Background: a robot's forearm is a 100 mm aluminium tube, and this piece is its root, fixed for good in the tube and screwed to the elbow. Heights start at the elbow's face.

- Elbow: a round face 146 mm across with a 109 mm recess, 6 mm deep; twelve M5 threads on a 124 mm circle, first at 15°; a 4 mm dowel at 60° on that circle, standing out 4.5 mm.
- Tube: its end is at 26 mm, its bore there 92.6 mm over a length of 46 mm.
- A rubber cover snaps over the screws. It needs an edge 142 mm across to hook under, 2 mm above the face, and a taper down to the tube that ends by 22 mm.
- Cables pass through the middle; keep 80 mm open.
- Loads: 600 N m bending and 150 N m twist, both reversing.
- 300 pieces a year.

Welding would soften and warp a thin tube, so the collar is bonded in and pinned. It is turned from 6061-T6 hollow bar, drilled and anodised.

The plug is 92.4 mm across, which leaves 0.1 mm for adhesive all round, and 45 mm long. Twist puts only 150,000 / (46 × 13,000) = 0.25 N/mm² on that bond. Bending puts more on it, 600,000 / (46 × 13,000 / 2) = 2.0 N/mm² where it pulls hardest, about a tenth of the 20 N/mm² at which a structural epoxy shears. Two 4.98 mm holes, 16 mm in from the tube's end, take pressed 5 mm pins that hold if the bond ever lets go. These holes are reamed through tube and collar together once the adhesive has set, as holes made apart would not line up. With an 84 mm bore, bending gives 600,000 / 24,550 = 24 N/mm² where the plug starts.

A 108.9 mm pilot centres the collar and a 4.1 mm hole takes the dowel. The twelve screws bear on 4.5 mm of metal in pockets cut into the taper; bending pulls the worst one with 4 × 600 / (12 × 0.124) = 1.6 kN. Below the 142 mm edge a 2 mm high rebate, 140.6 mm across, gives the rubber its hook.

CAD program (OpenSCAD, mm):

```openscad
// Forearm collar.

$fn = 96;
BODY_FN = 360;
eps = 0.01;

CLEARANCE = 5.5;
COUNTERBORE = 9.5;
DRILL_POINT = 140;
REAM_STOCK = 0.2;
LINK_PLAY = 0.1;
GLUE_PLAY = 0.1;
LEAD_IN = 0.5;
SPIGOT = 4;
DOWEL = 4;
DOWEL_DEPTH = 5.5;
DOWEL_PLAY = 0.1;

BOLTS = 12;
HALF_PITCH = 15;
DOWEL_ANGLE = 45;

// Elbow branch
BRANCH_DIAMETER = 146;
BRANCH_CIRCLE = 124;
BRANCH_PILOT = 109;

FORE_TUBE = 100;
TUBE_WALL = 4;
SEAT_WALL = 3.7;
COLLAR_SEAT = 4.5;
COLLAR_BOND = 45;
COLLAR_WALL = 4;
// a rubber boot covers each collar and its screws
BOOT_RIM = 8;
BOOT_WALL = 2;
BOOT_PLAY = 0.2;
BEAD = 0.6;
BEAD_HEIGHT = 2;

// Forearm collar
NECK = 106;
CONE = 22;
HEIGHT = 26;

LINK_PIN = 5;
LINK_PIN_GRIP = 0.02;  // the pins' holes open into the link, so they are reamed undersize
COLLAR_PIN_AT = 16;
COLLAR_PINS = [0, 180];

// Places on a screw circle.
module on_circle(diameter, count, z = 0, start = 0) {
    for (k = [0 : count - 1])
        rotate([0, 0, start + 360 * k / count])
            translate([diameter / 2, 0, z])
                children();
}

// The points of a section of [diameter, z] or [diameter, z, chamfer], as [radius, z] with the chamfers worked in.
function corners(section) =
    let (n = len(section), spots = [for (p = section) [p[0] / 2, p[1]]])
    [for (k = [0 : n - 1], other = len(section[k]) > 2 ? [spots[(k + n - 1) % n], spots[(k + 1) % n]] : [spots[k]])
        len(section[k]) > 2
            ? spots[k] + (other - spots[k]) / norm(other - spots[k]) * section[k][2]
            : other];

// A body of revolution about z.
module turned(section) {
    rotate_extrude()
        polygon(corners(section));
}

function point_of(diameter, angle = DRILL_POINT) = diameter / 2 / tan(angle / 2);

// Blind dowel hole, upward from z = 0.
module ream(diameter, depth) {
    core = diameter - REAM_STOCK;
    turned([
        [0, -eps], [diameter, -eps], [diameter, depth], [core, depth],
        [core, depth + 1], [0, depth + 1 + point_of(core)]
    ]);
}

// Where collar and boot meet, from the flange's edge to the tube.
function under_boot() =
    let (
        edge = BRANCH_DIAMETER - 2 * BOOT_WALL,
        rise = (CONE - BOOT_RIM) / (BRANCH_DIAMETER - NECK),
        rim = BOOT_RIM - BOOT_WALL / 2
    )
    [
        [edge, rim],
        [NECK - 2 * BOOT_WALL, rim + rise * (edge - NECK + 2 * BOOT_WALL)],
        [FORE_TUBE, CONE - BOOT_WALL / 4],
        [FORE_TUBE, HEIGHT]
    ];

function collar_section() =
    let (
        plug = FORE_TUBE - 2 * SEAT_WALL - 2 * GLUE_PLAY,
        pilot = BRANCH_PILOT - LINK_PLAY,
        bore = FORE_TUBE - 2 * TUBE_WALL - 2 * COLLAR_WALL,
        top = HEIGHT + COLLAR_BOND,
        edge = BRANCH_DIAMETER - 2 * BOOT_WALL,
        rebate = edge - 2 * BEAD - BOOT_PLAY
    )
    [
        [bore, 8],
        [pilot - 8, -SPIGOT],
        [pilot, -SPIGOT, LEAD_IN],
        [pilot, 0],
        [rebate, 0, LEAD_IN],
        [rebate, BEAD_HEIGHT],
        [edge, BEAD_HEIGHT],
        each under_boot(),
        [plug, HEIGHT],
        [plug, top, 1],
        [bore, top, 1]
    ];

// Takes the dowel of the branch that the piece stands on.
module dowel_hole() {
    on_circle(BRANCH_CIRCLE, 1, 0, HALF_PITCH + DOWEL_ANGLE)
        ream(DOWEL + DOWEL_PLAY, DOWEL_DEPTH);
}

module screw_holes() {
    on_circle(BRANCH_CIRCLE, BOLTS, 0, HALF_PITCH) {
        translate([0, 0, -eps])
            cylinder(d = CLEARANCE, h = COLLAR_SEAT + 2 * eps);
        translate([0, 0, COLLAR_SEAT])
            cylinder(d = COUNTERBORE, h = CONE);
    }
}

module collar_pins() {
    depth = TUBE_WALL + COLLAR_WALL + 1;
    for (turn = COLLAR_PINS)
        rotate([0, 0, turn])
            translate([FORE_TUBE / 2 - depth, 0, HEIGHT + COLLAR_PIN_AT])
                rotate([0, 90, 0])
                    cylinder(d = LINK_PIN - LINK_PIN_GRIP, h = depth);
}

difference() {
    turned(collar_section(), $fn = BODY_FN);
    dowel_hole();
    screw_holes();
    collar_pins();
}
```
